This is the visible lid of a petrol lighter, which carries a snuffer cup over the wick. With the lid shut and sizes taken from the hinge axis, it lies on a yoke 5.55 mm up. A 2.4 mm stud joins the two at 0.5 mm in front, and a 1.2 mm peg, 0.4 mm high, keys them at 3.0 mm in front and 0.5 mm to the right. The cup's 2 mm stud is 9.1 mm in front. The lid closes into a round windscreen of 18.4 mm bore, centred 4.9 mm in front. Opened by 98 degrees, it must land on the backs of two posts, 3.7 to 6 mm either side of the middle, which then lie 2.94 mm from the axis, square to the lid. The flame burns close by. 20,000 are made a year.

A flat plate would have nothing to meet the posts, so the lid is a shallow tray. It is blanked from 0.6 mm C260 brass, which draws well, then drawn, trimmed and pierced. The skirt comes down to 3 mm above the axis, and its rear edge is the landing face for the posts. The 0.06 mm left between them at 98 degrees allows for the trim.

The nose has a radius of 9 mm, which leaves 0.2 mm to the windscreen. The sides are cut in to a width of 15.4 mm, with 3 mm corners. The top edge is bent with an inside radius of 1.2 mm, two thicknesses, so that the sheet doesn't thin or crack.

Three holes do the joining: 2.1 mm for the cup, 2.5 mm for the joining stud and 1.25 mm for the peg. The peg's hole is the closest fit, since it keeps the lid square. Everything is held mechanically, because solder could soften near the flame.

The model, in CadQuery:

```python
"""Lid."""

import cadquery as cq

BODY_D = 20
PLAY = 0.1
SNUG = 0.05
AXLE_Y = 4.9
WICK_Y = -4.2
LID_W, LID_R, LID_CORNER, LID_T, LID_BEND, LID_UNDER, SKIRT_Z = 15.4, 9, 3, 0.6, 1.2, 5.55, 3
STUD_D = 2
BUTTON_Y = -0.5
BUTTON_STUD = 2.4
EAR_LEFT = -2.6
EAR_RIGHT = 3.6
PEG_D = 1.2
LID_PEG = -3
LID_TOP, WEB_X = LID_UNDER + LID_T, (EAR_LEFT + EAR_RIGHT) / 2
CUP_Y = WICK_Y - AXLE_Y
LID_HOLES = [(0, CUP_Y, STUD_D + PLAY), (0, BUTTON_Y, BUTTON_STUD + PLAY), (WEB_X, LID_PEG, PEG_D + SNUG)]


def lid_form(inset, bottom):
    """The lid's outside, or with inset = LID_T its inside, as a solid."""
    plan = cq.Workplane("XY", origin=(0, -AXLE_Y, bottom))
    height = LID_TOP - inset - bottom
    return (
        plan.circle(LID_R - inset)
        .extrude(height)
        .intersect(plan.rect(LID_W - 2 * inset, BODY_D).extrude(height))
        .edges("|Z")
        .fillet(LID_CORNER - inset)
        .faces(">Z")
        .edges()
        .fillet(LID_BEND + LID_T - inset)
    )


lid = lid_form(0, SKIRT_Z).cut(lid_form(LID_T, SKIRT_Z))
for x, y, d in LID_HOLES:
    lid = lid.cut(cq.Workplane("XY", origin=(x, y, SKIRT_Z)).circle(d / 2).extrude(LID_TOP))

result = lid
```
